Stiffener for the rim of a thin hatch on an aircraft's nose. x runs from the centreline, y aft of the wing, z up.

- Hatch shell: 1.3 mm wall, rim at z = 321. Outside half widths: 67 mm at y = −500, 85 at −450, 95 at −400, 101 from −315 to −150, 100 at −60. Nose at −555.
- Rear limit: y = −63.
- Below lies a sill with its top at z = 319.5. A foam seal on it, 1.5 mm thick and 3.2 mm wide, follows the shell's inside and must be squeezed to 1 mm.
- Two 4 mm pins locate the hatch at x = ±93, y = −110. A 4 mm stud holds the nose at x = 0, y = −532.
- Equipment stands up through the middle: a 36 mm disc at (0, −503), a 24 × 42 mm box at (42, −466), a 35 × 75 mm box at (56, −392).
- Latches on both sides draw the hatch down. 150 a year.

The formed shell is too thin to press evenly on foam, so its rim gets a flat ring, laser-cut from 3 mm birch plywood and bonded inside. Its underside lies at z = 320.5. That leaves 1 mm above the sill and squeezes the 1.5 mm seal by a third. The ring sits 0.5 mm below the shell's rim, so the seal bears on wood and the shell touches nothing.

The sides and rear are about 12 mm wide, which covers the seal and leaves wood on both sides of the pins. At the nose the ring widens to 27 mm to hold the stud, and ends at y = −524, 3 mm ahead of the round receiver. The rest is open for the equipment.

Three 4.1 mm holes take the pins and the stud with glue. The outline draws in by 0.2 mm toward the rear for the glue line.

CAD program (CadQuery, mm):

```python
"""Hatch frame. x and y are the aircraft's; z = 0 is the ring's underside, which lies at z = 320.5 in the aircraft."""

import math
import cadquery as cq

PLY = 3
POD_WALL = 1.3
BOND = 0.2
PLAY = 0.1  # in a glued slot or hole
GAP = 0.5  # half the gap between parts that come off
DRAFT = 1.5
NOTCH_Y = 50
AXIS_Z = 320  # thrust line, and the parting of the shells
NOSE_Y = -555
HATCH_Y = -60
COWL_Y = 300
NOSE_LENGTHS, NOSE_FULLNESS = (240, 400, 330), 2.1  # rounding of the sides, the top and the belly
POD_ROWS = (  # y, half width, height above and depth below the parting, fullness above and below, tumblehome
    (NOSE_Y, 101, 105, 104, 2.1, 2.1, 0), (-350, 101, 105, 104, 2.2, 2.7, 0), (-150, 101, 105, 104, 2.4, 3.8, 0),
    (HATCH_Y, 100, 107, 104, 2.5, 4.2, 0), (-25, 99, 108, 104, 2.8, 4.3, 0), (0, 98, 109, 104, 3.6, 4.4, 0),
    (25, 97, 111, 104, 6.5, 4.5, 0), (NOTCH_Y, 96, 113, 104, 10, 4.6, 0), (170, 92, 113, 104, 12, 5, 0), (COWL_Y, 87, 113, 104, 12, 5, 0))
HATCH_FORMER_Y = HATCH_Y - PLY
SILL_RIM = 12
HATCH_PINS = ((93, -110), (-93, -110))
HATCH_PIN_D = 4
STUD_Y = -532


def row_slopes(rows):
    rates = [[(v - u) / (b[0] - a[0]) for u, v in zip(a[1:], b[1:])] for a, b in zip(rows, rows[1:])]
    return [rates[0], *([2 * p * q / (p + q) if p * q > 0 else 0 for p, q in zip(a, b)] for a, b in zip(rates, rates[1:])), rates[-1]]


def blend(rows, x):
    """The rows' values at x, on curves that pass through them and never overshoot; straight on beyond the ends."""
    slopes = row_slopes(rows)
    if not rows[0][0] < x < rows[-1][0]:
        k = 0 if x <= rows[0][0] else -1
        return [v + s * (x - rows[k][0]) for v, s in zip(rows[k][1:], slopes[k])]
    k = sum(r[0] <= x for r in rows) - 1
    step = rows[k + 1][0] - rows[k][0]
    t = (x - rows[k][0]) / step
    return [(1 + 2 * t) * (1 - t) ** 2 * a + t * (1 - t) ** 2 * step * p + t * t * (3 - 2 * t) * b + t * t * (t - 1) * step * q
            for a, b, p, q in zip(rows[k][1:], rows[k + 1][1:], slopes[k], slopes[k + 1])]


def within(curve, x, inset):
    """The height at x of the line that runs inset under a curve."""
    return min(curve(x + inset * math.sin(t)) - inset * math.cos(t) for t in (math.radians(k) for k in range(-90, 91, 3))) if inset else curve(x)


def slope(degrees):
    return math.tan(math.radians(degrees))


def pod_sizes(y, side, rows=POD_ROWS, inset=0):
    """Half width, height from the parting, fullness and tumblehome of the upper (side 1) or lower (-1) half."""
    def size(k):
        def curve(at):
            reach = min(max((at - NOSE_Y) / NOSE_LENGTHS[k], 0), 1)
            return blend(rows, at)[k] * (1 - (1 - reach) ** NOSE_FULLNESS) ** (1 / NOSE_FULLNESS)
        return within(curve, y, inset)
    row = blend(rows, y)
    return size(0), size(1 if side > 0 else 2), row[3 if side > 0 else 4], row[5] * (side > 0)


def pod_point(sizes, side, turn):
    """(x, z) on a half section; turn runs from 0 at the left parting to pi at the right."""
    half, high, full, lean = sizes
    c, s = math.cos(turn), math.sin(turn)
    r = (abs(c) ** full + abs(s) ** full) ** (-1 / full)
    return (half - slope(DRAFT) * high * r * s - lean * half * (r * s) ** 2) * r * c, AXIS_Z + side * high * r * s


def pod_at(y, side, rows=POD_ROWS, inset=0, x=None, z=None):
    """The place on the left half of the shell that has this x, or this z."""
    sizes, low, high = pod_sizes(y, side, rows, inset), 0, math.pi / 2
    for _ in range(30):
        found = pod_point(sizes, side, turn := (low + high) / 2)
        low, high = (turn, high) if (found[0] > x if z is None else side * found[1] < side * z) else (low, turn)
    return cq.Vector(found[0], y, found[1])


POD_LINER = POD_WALL + BOND


def plan_outline(z, inset, start, end, easing=0):
    """The shell's plan at the height z, from start to end; toward the end it lies further in by easing."""
    ys = [start + (end - start) * (k / 18) ** 2 for k in range(19)]
    left = [(pod_at(y, 1 if z > AXIS_Z else -1, inset=inset + easing * (y - start) / (end - start), z=z).x, y) for y in ys]
    right = [(-x, y) for x, y in left]
    return (
        cq.Workplane("XY")
        .spline(left, parameters=list(range(19)))
        .lineTo(*right[-1])
        .spline(right[::-1], parameters=list(range(19)))
        .close()
    )


z, end = AXIS_Z + GAP + PLY, HATCH_FORMER_Y - GAP
opening = plan_outline(z, POD_LINER + SILL_RIM, STUD_Y + 8, end - SILL_RIM).extrude(PLY)
holes = (
    cq.Workplane("XY")
    .pushPoints([*HATCH_PINS, (0, STUD_Y)])
    .circle((HATCH_PIN_D + PLAY) / 2)
    .extrude(PLY)
)
ring = (
    plan_outline(z, POD_LINER - 0.02, NOSE_Y + 4, end, easing=BOND)
    .extrude(PLY)
    .cut(opening)
    .cut(holes)
)

result = ring
```
